The elbows of a toy's drawing arm turn on a screw at the bottom of a round recess. Something has to close the recess, flush with the arm.

- Recess in an ABS arm: 10.0 mm across, 2.2 mm deep to a step.
- Groove in its wall: 0.15 mm deep, from 1.05 to 1.55 mm below the arm's face.
- The screw's head, 4.2 mm across, comes up to 1.4 mm below the face. It turns against the arm and must stay free.
- One recess opens upward, the other down toward the table.
- Children from three years: it must not come out by a fingernail, but a repairer with a thin blade should get it out unharmed.

Each toy has two elbows, so 200,000 are needed a year.

A shallow cup with a notch for the blade does the job. It is 2 mm deep, with a face 1 mm thick and an 8 mm hollow behind it. The hollow leaves 0.4 mm over the screw's head, so the elbow turns freely.

The wall is 10.08 mm across, a light press in the 10 mm recess. That alone could creep loose, above all in the recess that faces down. So a ring bead runs round the wall at the groove's depth and reaches 5.15 mm radius, the groove's own. It is narrower than the groove, 0.25 against 0.5 mm, and drops in even if the depth varies a little.

I choose acetal because it is springy and slides well: the bead passes the edge of the recess going in and coming out without being shaved off. The same spring lets the bead strip out of a plain injection mould, so no slides are needed for a piece this small.

A plain face would give a repairer's blade no way in: it is flush, and the wall is 0.08 mm larger than the recess, so there is no gap. So the face has a notch at its rim, 2 mm wide and 2 mm inward, through its full 1 mm. The blade then reaches under the face and levers on the arm, while the notch stays clear of the bead and is too narrow for a fingernail.

The part in CadQuery (millimetres):

```python
"""Elbow plug. Hides an elbow's screw, and is levered out with a blade. Its face lies on z = 0."""

import math
import cadquery as cq

DRAFT = 0.6  # degrees, on ribs, bosses and bores
SLOPE = math.tan(math.radians(DRAFT))
PLUG_D = 10
PLUG_T, PLUG_H, PLUG_TIGHT, PLUG_BEAD, PLUG_BEAD_AT = 1, 2, 0.08, 0.15, 1.3
PLUG_NOTCH = 2  # the blade's notch: its width, and its reach inward from the rim


def bead(r, land):
    """The corners (radius, depth) of the elbow plug's ring bead or of its groove, on a wall of radius r."""
    crest, top = PLUG_D / 2 + PLUG_BEAD, PLUG_BEAD_AT - land / 2
    return [(r, top - 0.15), (crest, top), (crest, top + land), (r, top + land + 0.25)]


r = (PLUG_D + PLUG_TIGHT) / 2
core = PLUG_D / 2 - PLUG_T
profile = [
    (0, PLUG_T),
    (core, PLUG_T),
    (core + SLOPE * (PLUG_H - PLUG_T), PLUG_H),
    (r - 0.1, PLUG_H),
    *bead(r, 0.25)[::-1],
    (r, 0),
    (0, 0),
]
plug = (
    cq.Workplane("XZ")
    .polyline([(x, -deep) for x, deep in profile])
    .close()
    .revolve(360, (0, 0), (0, 1))
)

# notch for a blade, through the face and no deeper, to spare the bead
spread = 2 * SLOPE * 2 * PLUG_T
notch = (
    cq.Workplane("XY", origin=(0, PLUG_D / 2, -PLUG_T))
    .rect(PLUG_NOTCH, 2 * PLUG_NOTCH)
    .workplane(offset=2 * PLUG_T)
    .rect(PLUG_NOTCH + spread, 2 * PLUG_NOTCH + spread)
    .loft()
)

result = plug.cut(notch)
```
